The joints of a microscope stand are moved by hand and must stay where they are left. A spring presses this friction part against each joint's shaft.

- Shaft: 25 mm diameter, nickel-plated steel, turning slowly through up to 300°.
- The part slides in a 14.5 mm bore that points squarely at the shaft's axis.
- Behind it lies a flat steel disc of 14.2 mm. The space between shaft and disc can be set from 3 to 5 mm, measured on the bore's centre line.
- Spring force 2,400 N; wanted drag 7.5 N m. A hand lock can raise the force to about 5,800 N.
- It must run dry, without grease near a patient, and must not score the plating.
- 300 a year.

The drag asks for a friction coefficient of 7.5 / (2,400 x 0.0125) = 0.25. Dry phenolic laminate on smooth metal is in that region, and it is softer than the nickel, so the pad wears instead of the shaft. The real drag has to be measured.

The pad is a 14.3 mm disc, free to slide in its bore. Its face is hollowed to the shaft's 12.5 mm radius. A flat face would touch along a line; the hollow spreads 2,400 N over 161 mm², or 15 MPa, and 36 MPa when locked. It also keeps the pad from turning in the bore.

It is 3.5 mm thick in the middle and about 5.7 mm at the sides. Disc and hollow are milled from plate, and tumbling takes off the sharp edges.

The model, in CadQuery:

```python
"""Drag pad."""

import cadquery as cq

TAPER = (25, 47, 15)

DRAG_PAD_L = 3.5
DRAG_BORE = 14.5

pad = cq.Workplane("XY", origin=(0, 0, -3)).circle((DRAG_BORE - 0.2) / 2).extrude(DRAG_PAD_L + 3)
taper = (
    cq.Workplane("YZ", origin=(-DRAG_BORE, 0, -TAPER[0] / 2))
    .circle(TAPER[0] / 2)
    .extrude(2 * DRAG_BORE)
)

result = pad.cut(taper)
```
